An underwater gripper closes two jaws on upright rods. This one is driven by a pinion and drives the other jaw. Datum: its pivot; x towards the tips, y towards the other jaw, in mm.

- Pivot: plain bush, 8 outside, with a 1 mm flange, on a shoulder 8 long that also holds a 0.8 washer.
- Pinion: module 1.5, 18 teeth, 6 wide, centred at (-40.8, 15). Reduction about 2.2.
- Other jaw: pivot at (0, 30), turning equally and oppositely.
- Travel: 17° from shut.
- Rods of 20 to 40 mm must centre themselves. Three rubber pads, 14 x 6 x 2, are glued on.
- Leg faces stand at y -24, between x 37 and 89.
- Peak torque from the pinion: 6.8 N m, half of it passed on.
- Pool water; two a year.

I mill jaw and gear teeth from one 6 mm plate of 6061, so no joint has to carry the torque. With the bush's flange and the washer, 6 mm fills the 8 mm shoulder and leaves 0.2 mm of play.

A sector with the pitch of 40 teeth meets the pinion: (18 + 40) × 1.5 / 2 = 43.5 mm, the given distance. Only five tooth gaps are cut, enough for 17°. Four gaps at the pitch of 20 teeth mesh with the other jaw. Roots are rounded for an end mill. At peak, both meshes carry 227 N: 227 / (6 × 1.5 × 0.32) = 79 MPa, under a third of yield.

The arm is 97 mm long. At 66 mm it has a 120° vee with a pad on each flank, which centres the rod, and the third pad sits at the tip for thin ones. A rod pinched at the tip at peak bends the thin section behind the vee with about 23 MPa. Fully open, the arm's back reaches y -21.8 and clears the leg by 2 mm.

The part in build123d (millimetres):

```python
"""Drive jaw."""

import math
from build123d import *

SIDES = (-1, 1)  # port, starboard
MODULE, BACKLASH, PINION_TEETH, SECTOR_TEETH, JAW_TEETH = 1.5, 0.15, 18, 40, 20
JAW_T = 6
JAW_L = 97
JAW_W = 9
JAW_Y = MODULE * JAW_TEETH / 2
JAW_GAP, JAW_BUSH_D = 0.5, 8
VEE_X, VEE_DEEP, VEE_FLANK, VEE_BACK = 66, 8, 30, 16.5  # seats rods of 15 to 48, and the tips take thinner ones; depths are from the pads' closing line
JAW_PAD = (14, JAW_T, 2)
MESH = MODULE * (PINION_TEETH + SECTOR_TEETH) / 2
MESH_ANGLE = 180 - math.degrees(math.asin(JAW_Y / MESH))  # from the port jaw's pivot to the pinion


def polar(r, angle):
    return r * math.cos(math.radians(angle)), r * math.sin(math.radians(angle))


def tooth_gaps(teeth, angles, round_root=True):
    """The gaps between involute teeth of 20 degrees, at those angles."""
    involute = lambda a: math.tan(a) - a
    pitch = MODULE * teeth / 2
    base, root = pitch * math.cos(math.radians(20)), pitch - 1.25 * MODULE
    half = lambda r: math.degrees(math.pi / 2 / teeth + BACKLASH / 2 / pitch - involute(math.radians(20)) + involute(math.acos(min(base / r, 1))))
    radii = (max(base, root + 0.8), pitch, pitch + MODULE + 0.3)
    with BuildSketch() as gap:
        with BuildLine():
            for s in SIDES:
                ThreePointArc(*[polar(r, s * half(r)) for r in radii])
            low = [polar(radii[0], s * half(radii[0])) for s in SIDES]
            if round_root:
                ThreePointArc(low[0], (root, 0), low[1])
            else:
                Polyline(low[0], (root, low[0][1] * 0.85), (root, low[1][1] * 0.85), low[1])
            Line(*[polar(radii[2], s * half(radii[2])) for s in SIDES])
        make_face()
    return [gap.sketch.rotate(Axis.Z, a) for a in angles]


def jaw_outline(side):
    """A jaw about its pivot; side -1 is the port jaw, which carries the sector."""
    tip, pad, slope = JAW_Y + MODULE, JAW_PAD[2], math.radians(VEE_FLANK)
    behind = lambda x, depth: (x, side * (depth + JAW_GAP - JAW_Y))
    apex = VEE_DEEP + pad / math.cos(slope)
    mouth = (apex - pad) / math.tan(slope)
    step, sector_step = 360 / JAW_TEETH, 360 / SECTOR_TEETH
    gaps = tooth_gaps(JAW_TEETH, [90 + step * k for k in range(-1, 3)] if side < 0 else [270 + step * (k - 0.5) for k in range(-2, 3)])
    if side < 0:
        gaps += tooth_gaps(SECTOR_TEETH, [MESH_ANGLE + sector_step * k for k in range(-1, 4)])
    with BuildSketch() as jaw:
        Circle(tip)
        Polygon((0, -side * 7), (30, -side * 7), behind(44, pad), behind(VEE_X - mouth, pad), behind(VEE_X, apex), behind(VEE_X + mouth, pad), behind(JAW_L, pad),
                behind(JAW_L, JAW_W - 3), behind(JAW_L - 6, JAW_W), behind(VEE_X + 2, VEE_BACK), (0, side * 11), align=None)
        fillet(jaw.vertices().sort_by_distance(behind(VEE_X, apex))[0], 2.6)
        if side < 0:
            first, last, reach = MESH_ANGLE - 1.7 * sector_step, MESH_ANGLE + 3.7 * sector_step, MODULE * (SECTOR_TEETH / 2 + 1)
            with BuildLine():
                CenterArc((0, 0), reach, first, last - first)
                Polyline(polar(reach, last), polar(10, last + 30), (0, 0), polar(reach, first))
            make_face()
        fillet([v for v in jaw.vertices() if abs(math.hypot(v.X, v.Y) - tip) < 0.01 and abs(v.Y) > 0.01], 2.6)
        add(gaps, mode=Mode.SUBTRACT)
    return jaw.sketch


side = -1

outline = jaw_outline(side)
with BuildPart() as jaw:
    extrude(outline, amount=JAW_T, dir=(0, 0, 1))
    Hole(JAW_BUSH_D / 2)

result = jaw.part
```
